On the right jaw of a force-sensing gripper, this block holds a load cell whose front is the gripping plate. Datum: middle of the slider's top, +x outward.
- Slider: M3 threads at x = ±5; 2.5 mm dowels at x = ±12, standing 3 up.
- Cell: body 16 square with corners of radius 3.25, centred 14.5 up, behind a plate 20 wide from 7 to 25 up. The plate's back is at x = -0.3. Two feet end at x = 11.5, with M2 threads 9 apart, one above the other at y = 0. The feet reach only from y = -2.5 to 8; beside them the cell leaves room for its lead. Only the feet may touch in normal use.
- At 70 N on a long fingertip the plate's top moves back 0.08; the cell yields at about 0.24. Collisions when closing reach 325 N.
- A flat sensor lead comes up through the slider at x = -4, y = -4 and must reach the cell unseen.
- The datum comes within 17.5 of the gripper's middle, beyond which the other jaw moves.
- 1,200 a year.

Between 0.08 and 0.24 mm of movement something has to catch the plate. I leave a land 14 wide on the block's rim, 0.15 behind the plate's top. It is milled from the same zero as the cell's seat. With ±0.02 on each of the two pieces, the gap stays between 0.11 and 0.19.

The block is 6061-T6, milled and anodised, 32 x 20 x 25. It is L-shaped: a 5 mm toe runs under the plate and an upright stands behind it. The upright's pocket clears the cell by 0.5, and only a seat 1 deep locates the feet, with 0.05 all round. Two M2 screws come from the back, sunk, with 1.2 of wall under their heads.

Both M3 screws sit low, under the cell and its plate. The outer one is reached from above through the pocket, so the block goes on before the cell. The lead runs in a groove 0.8 deep underneath and rises through a 3 mm hole into the pocket.

The part in CadQuery (millimetres):

```python
"""Right block."""

import cadquery as cq

CLEAR = {2: 2.2, 3: 3.4}
BREAK, EDGE = 0.3, 0.2  # lead-ins; bevels of the outer edges and seams
FIT = 0.02  # dowel holes are reamed so much under for a press, and over for a slip fit
SEAT_PLAY = 0.05  # all round what is screwed into a milled seat
DOWEL_SLOT = 0.6  # the second slip hole of a pair is a slot, so much longer
LEAD_HOLE = 3
SLIDER_SCREW, SLIDER_DOWEL, DOWEL = 5, 12, 2.5  # holes to each side of the slider's middle
BLOCK_L, BLOCK_W, BLOCK_H, TOE_H, BLOCK_R = 32, 20, 25, 5, 2
FACE_X = -SLIDER_SCREW  # the gripping face, from the slider's middle
BLOCK_BORE, BLOCK_SEAT, BLOCK_DOWEL_DEPTH = 6, 1.8, 3.5
UPRIGHT_X = 0.5
SENSOR_T = 4.7
CELL_Z, CELL_PITCH, CELL_BORE = 14.5, 9, 4.4
CELL_S, CELL_R, CELL_BACK = 16, 3.25, 11.5
PLATE_BACK = FACE_X + SENSOR_T
FOOT_Y = -2.5
POCKET_PLAY, SEAT_DEPTH, POCKET_WALL = 0.5, 1, 1.2  # room round the cell; the seat that locates its feet; wall under its screws
STOP_GAP, STOP_W, STOP_Z, STOP_R = 0.15, 14, (21, 24), 0.5  # the overload stop; the pocket trims its lower edge
STOP_X = PLATE_BACK + STOP_GAP
FLEX_RISER_X, FLEX_GROOVE = 8.8, 0.8  # way of the sensor lead in the right block
NECK_Y = -4
SLIDER_LEAD_X = -4


def right_face(x, z=0):
    return cq.Workplane("YZ", origin=(x, 0, z))


def under_face(z):
    return cq.Workplane(cq.Plane(origin=(0, 0, z), xDir=(1, 0, 0), normal=(0, 0, -1)))


def window(x0, x1, y0, y1, r):
    """A rectangle between limits, with corners of radius r."""
    return (
        cq.Sketch()
        .push([((x0 + x1) / 2, (y0 + y1) / 2)])
        .rect(x1 - x0, y1 - y0)
        .reset()
        .vertices()
        .fillet(r)
    )


def finger_block(face):
    """An L-shaped block whose upright begins at x = face, screwed and pinned to the slider."""

    def bevelled(edge):
        c = edge.Center()
        on_step = c.x < face + 0.01 and c.z > TOE_H - 0.01
        root = abs(c.x - face) < 0.01 and abs(c.z - TOE_H) < 0.01
        return c.z < 0.01 or (on_step and not root)

    screws = [(-SLIDER_SCREW, 0), (SLIDER_SCREW, 0)]
    return (
        cq.Workplane("XY")
        .box(BLOCK_L, BLOCK_W, BLOCK_H, centered=(True, True, False))
        .edges("|Z or >Z")
        .fillet(BLOCK_R)
        .cut(
            cq.Workplane("XY")
            .box(BLOCK_L + face, 2 * BLOCK_W, BLOCK_H, centered=(False, True, False))
            .translate((-BLOCK_L, 0, TOE_H))
        )
        .edges()
        .filter(bevelled)
        .chamfer(EDGE)
        .copyWorkplane(cq.Workplane("XY", origin=(0, 0, BLOCK_H)))
        .pushPoints(screws)
        .hole(CLEAR[3], BLOCK_H)
        .pushPoints(screws)
        .cskHole(BLOCK_BORE, BLOCK_BORE + 2 * EDGE, 90, BLOCK_H - BLOCK_SEAT)
        .copyWorkplane(under_face(0))
        .pushPoints([(-SLIDER_DOWEL, 0)])
        .cskHole(DOWEL + FIT, DOWEL + FIT + 2 * BREAK, 90, TOE_H)
        .cut(
            cq.Workplane("XY")
            .center(SLIDER_DOWEL, 0)
            .slot2D(DOWEL_SLOT + DOWEL + FIT, DOWEL + FIT)
            .extrude(BLOCK_DOWEL_DEPTH)
        )
    )


def flex_groove():
    """The sensor lead's way under the right block, from the slider's hole to the riser."""
    return (
        cq.Workplane("XY")
        .center((SLIDER_LEAD_X + FLEX_RISER_X) / 2, NECK_Y)
        .slot2D(FLEX_RISER_X - SLIDER_LEAD_X + LEAD_HOLE, LEAD_HOLE)
        .extrude(FLEX_GROOVE)
    )


def cell_section(play=0, front=-CELL_S / 2):
    """Across the cell's body, or, from FOOT_Y, round both its feet."""
    s = CELL_S / 2 + play
    return window(front - play, s, CELL_Z - s, CELL_Z + s, CELL_R + play)


def stop_land():
    return window(-STOP_W / 2, STOP_W / 2, *STOP_Z, STOP_R)


stop = right_face(STOP_X).placeSketch(stop_land()).extrude(UPRIGHT_X - STOP_X)
pocket = right_face(STOP_X).placeSketch(cell_section(POCKET_PLAY)).extrude(CELL_BACK - SEAT_DEPTH - STOP_X)
seat = right_face(CELL_BACK - SEAT_DEPTH).placeSketch(cell_section(SEAT_PLAY, FOOT_Y)).extrude(SEAT_DEPTH)

block = (
    finger_block(UPRIGHT_X)
    .union(stop)
    .cut(pocket)
    .cut(seat)
    .copyWorkplane(right_face(BLOCK_L / 2, CELL_Z))
    .rarray(CELL_PITCH, CELL_PITCH, 1, 2)
    .hole(CLEAR[2], BLOCK_L / 2 - CELL_BACK)
    .rarray(CELL_PITCH, CELL_PITCH, 1, 2)
    .cskHole(CELL_BORE, CELL_BORE + 2 * EDGE, 90, BLOCK_L / 2 - CELL_BACK - POCKET_WALL)
    .cut(flex_groove())
    .copyWorkplane(cq.Workplane("XY", origin=(0, 0, CELL_Z)))
    .pushPoints([(FLEX_RISER_X, NECK_Y)])
    .hole(LEAD_HOLE, CELL_Z)
)

result = block
```
